At the nose of an air-cooled router spindle that turns at 24,000 rpm in wood dust and metal chips, this part clamps the outer rings of the front bearing pair in their steel housing and keeps dirt out of them. Measured from the pair's front face, the housing's M42 x 1 outside thread runs from 0.6 to 6.5 mm behind and ends at a shoulder 8 mm behind; the 32 mm outer ring may be pressed only outside 28 mm diameter; and the turning shaft nut is 20 mm across up to 3 mm ahead, then 38.1 mm across up to 5.5 mm ahead. Cutting thrust goes into the housing, the pair can be 0.5 mm narrow, four M4 screws with 7 mm heads must pass outside this part on a 34.7 mm radius, and 5,000 are needed a year.

The cap has to press on the outer ring and seal against a turning nut. A lip on the 20 mm sleeve would rub at 3.14 x 0.020 x 400 = 25 m/s, so I use a labyrinth: a 20.4 mm bore and a 38.5 mm recess, each 0.2 mm clear of the nut.

It is turned from C45, which grows with the steel housing, and nickel plated against rust. Thread, pressing face and inner bore are cut in one chucking, so the face is square and the small gap even.

Inside 28 mm the face is set back 0.5 mm and misses the inner ring. The skirt stops 0.6 mm short of the housing's shoulder; with a pair 0.5 mm narrow, 0.1 mm remains and the cap still clamps. A 1.5 mm relief lets the threading tool run out. The 60 mm outside clears the screw heads by about 1.2 mm. One 5 mm hole, 4 mm deep in the rim, takes a pin spanner.

CAD program (OpenSCAD, mm):

```openscad
// Front cap.

$fn = 96;

BRG_W = 9;
FRONT_BRG_X = -2 * BRG_W;
RING_LAND = 28;
SLEEVE_D = 20;
LABYRINTH = 0.2;
RELIEF = 1.5;
BREAK = 0.5;
NOSE_D = 60;
NOSE_L = 10;
CAP_THREAD = 42;  // M42 x 1; the gap lets the cap clamp the narrowest bearing pair
CAP_GAP = 0.6;
CAP_FACE = -6;
CAP_END = -NOSE_L - CAP_GAP - FRONT_BRG_X;
CAP_MOUTH = 38.5;
CAP_WEB = -2.5;
HOOK_X = 1;  // a hole in its underside takes a pin spanner
HOOK_D = 5;
HOOK_L = 4;
eps = 0.01;

// Profiles are [x, diameter] points
CAP_OUT = [
    [CAP_FACE, NOSE_D - 3],
    [CAP_FACE + 1, NOSE_D],
    [CAP_END - 0.3, NOSE_D],
    [CAP_END, NOSE_D - 0.6]
];
CAP_RECESS = [
    [CAP_FACE, CAP_MOUTH + 1],
    [CAP_FACE + BREAK, CAP_MOUTH],
    [CAP_WEB, CAP_MOUTH],
    [CAP_WEB, SLEEVE_D + 2 * LABYRINTH]
];
CAP_IN = [  // clamps the outer rings
    [-BREAK, SLEEVE_D + 2 * LABYRINTH],
    [-BREAK, RING_LAND],
    [0, RING_LAND],
    [0, CAP_THREAD + 0.2],  // thread relief
    [RELIEF, CAP_THREAD + 0.2],
    [RELIEF, CAP_THREAD],
    [CAP_END, CAP_THREAD]
];

function reverse(v) = [for (i = [len(v) - 1 : -1 : 0]) v[i]];

// A piece turned about the X axis
module turned(outside, inside) {
    rotate([0, 90, 0])
        rotate_extrude()
            polygon([for (p = concat(outside, reverse(inside))) [p[1] / 2, p[0]]]);
}

difference() {
    turned(CAP_OUT, concat(CAP_RECESS, CAP_IN));
    translate([HOOK_X, 0, -NOSE_D / 2 - eps])
        cylinder(d = HOOK_D, h = HOOK_L + eps);
}
```
